A hose reel turns above a vehicle bay. This rail carries its right bearing and holds its gearmotor against turning. Distances are from the rail's front end, which lies 14 mm behind the frame's front.

- It is welded to the inner faces of two 60 mm posts, 1080 mm apart in the clear. The frame is 1200 mm deep. A 4 mm gusset, welded to the front post, stands 2 mm ahead of the rail's front end and covers it.
- Bearing: stands on top, with two vertical M16 bolts at 500.5 and 671.5 mm.
- Gearmotor's torque plate: bears on the inner side, with two horizontal M16 bolts at 436 and 736 mm, at mid-height.
- All four bolts pass through welded crush sleeves of 25 mm outside diameter.
- Slip ring bracket: one M5 screw in the outer side at 586 mm, at mid-height.
- Load: 3 kN down at the bearing, with 1100 N m of motor reaction.
- Outdoors; 60 a year.

I lay the rail against the posts' inner faces instead of cutting it between them. At 1172 mm it overlaps both posts and stops 14 mm short of the frame's front and back. At both ends the rail is welded along its top and bottom edges, 38 mm each on the flat of the post. If the posts hold the ends rigid, an end takes up to 0.7 kN m and 3 kN. With a 3 mm throat these welds then see about 120 MPa, and S235 bears that. The rear end has room for a weld across it as well, but those 44 mm alone would see about 700 MPa. At the front the gusset leaves only 2 mm, too little for one.

It is 60 × 60 × 5 mm tube in S235. The worst section is at the bearing bolts, where bending reaches about 0.9 kN m. The 25 mm holes leave about 11 cm³ there, so the stress is about 80 MPa, before counting the sleeves welded into them.

The sleeve holes go through both walls, so each sleeve is welded at both ends and the bolt can't crush the tube. Vertical and horizontal sleeves have 39.5 mm between them along the rail and don't meet. The slip ring's screw is lightly loaded, so it gets an M5 thread in the outer wall. The tube is sawn, then drilled in a jig.

The part in FreeCAD (millimetres):

```python
"""Right reel rail, built along z from its front end; x points up and y to the rail's outer side."""

import FreeCAD as App
import Part
from FreeCAD import Vector

X, Y, Z = Vector(1, 0, 0), Vector(0, 1, 0), Vector(0, 0, 1)
SIDES = (1, -1)
DEPTH = 1200
TUBE, TUBE_WALL, TUBE_R = 60, 5, 8
FLOOR_INSET = 14
REEL_Y = DEPTH / 2
REEL_BLOCK = (55, 63.5, 219, 171, 60, 16)  # UCP211: bore, centre height, length, bolt centres, width, bolt
RAIL_SLEEVE_D = 25

REEL = Z * (REEL_Y - FLOOR_INSET)  # the reel's axis along the rail
BLOCK_SEATS = [REEL + X * TUBE + Z * (s * REEL_BLOCK[3] / 2) for s in SIDES]
TORQUE_SEATS = [REEL + Y * TUBE + Z * (s * 150) for s in SIDES]
SLIP_RING_SEAT = REEL + Y * (TUBE / 2 + 3)


def holes(seats, out, d, depth):
    """Holes under seats, with out pointing out of the work."""
    return [Part.makeCylinder(d / 2, depth, seat, out * -1) for seat in seats]


def rounded_bar(length, size, r):
    bar = Part.makeBox(size, size, length, Vector(-size / 2, -size / 2, 0))
    corners = [e for e in bar.Edges if e.BoundBox.ZLength > length / 2]
    return bar.makeFillet(r, corners)


def square_tube(length, size=TUBE, wall=TUBE_WALL, r=TUBE_R):
    return rounded_bar(length, size, r).cut(rounded_bar(length, size - 2 * wall, r - wall))


rail = square_tube(DEPTH - 2 * FLOOR_INSET)
for hole in (
    holes(BLOCK_SEATS, X, RAIL_SLEEVE_D, 2 * TUBE)
    + holes(TORQUE_SEATS, Y, RAIL_SLEEVE_D, 2 * TUBE)
    + holes([SLIP_RING_SEAT], Y, 5, 4 + TUBE_WALL)
):
    rail = rail.cut(hole)

result = rail
Part.show(result)
```
